- Joins the outlet of a blower to a flexible rubber connector, which keeps vibration from the cabinet above.
- Datum: centre of the outlet, in the plane where the blower's neck ends.
- The neck is 74 x 94.2 mm inside, of thin galvanised sheet. Its two side plates are 1.2 mm thick and run past the long side of the neck, to 58 mm either way from the centre.
- The connector's lower frame is 110 x 132 mm with an opening of 74 x 96 mm, and is faced with rubber. Four M4 screws on 92 x 114 mm hold it.
- Those screws are turned from above, with no spanner under the joint.
- Pressure of 730 Pa lifts the connector with 730 x 0.074 x 0.096 = 5 N.
- Air at 10 to 35 °C, coarsely filtered, with an H14 filter after it.
- Needed: 800 a year.

The neck ends in thin edges, and the connector needs a flat face with threads. A frame laser-cut from 1.21 mm sheet gives it that. It is galvanised steel like the neck, to which it is welded.

Outside it measures 110 x 132 mm, so the connector's rubber facing bears on steel over its full width. The window is 74 x 94.2 mm, flush with the inside of the neck; a smaller one would leave a step in the air stream.

An M4 thread cut in 1.21 mm would have fewer than two turns. The four holes are therefore 5.4 mm, for self-clinching nuts pressed in from below. They can't turn, so the screws go in from above with one hand. Each nut is 7.9 mm across and sits 46 mm from the middle, which leaves 3.8 mm between it and the side plate.

The 5 N of lift is slight.

The part in FreeCAD (millimetres):

```python
"""Outlet flange."""

import FreeCAD as App
import Part
from FreeCAD import Vector

SKIN = 0.91
SHEET = 1.21
CHEEK_T = SHEET
CLINCH = {4: (5.4, 7.9, 2), 5: (6.4, 8.7, 2), 6: (8.7, 11, 4)}  # self-clinching nuts: hole, body, height
SCROLL_W = 74
SCROLL_TOP = 104
SCROLL_GROWTH = 18
TONGUE_AT = 62
SCROLL_SIDE = SCROLL_TOP + 3 * SCROLL_GROWTH
OUTLET_L, OUTLET_RIM = SCROLL_SIDE - TONGUE_AT, 18


def corners(length, width):
    return [Vector(x * length / 2, y * width / 2, 0) for x in (-1, 1) for y in (-1, 1)]


OUTLET_HOLES = corners(SCROLL_W + OUTLET_RIM, OUTLET_L + OUTLET_RIM)


def rounded_plate(length, width, height, radius):
    plate = Part.makeBox(length, width, height, Vector(-length / 2, -width / 2, 0))
    upright = [e for e in plate.Edges if abs(e.Vertexes[0].Z - e.Vertexes[1].Z) > height / 2]
    return plate.makeFillet(radius, upright)


def pierce(shape, d, places, reach=8):
    """Holes along z, centred on the points in places."""
    holes = [Part.makeCylinder(d / 2, 2 * reach, p - Vector(0, 0, reach)) for p in places]
    return shape.cut(holes)


flange = rounded_plate(SCROLL_W + 2 * OUTLET_RIM, OUTLET_L + 2 * OUTLET_RIM, CHEEK_T, 3)
flange = flange.cut(rounded_plate(SCROLL_W, OUTLET_L - 2 * SKIN, CHEEK_T, 1))
flange = pierce(flange, CLINCH[4][0], OUTLET_HOLES)

result = flange
Part.show(result)
```
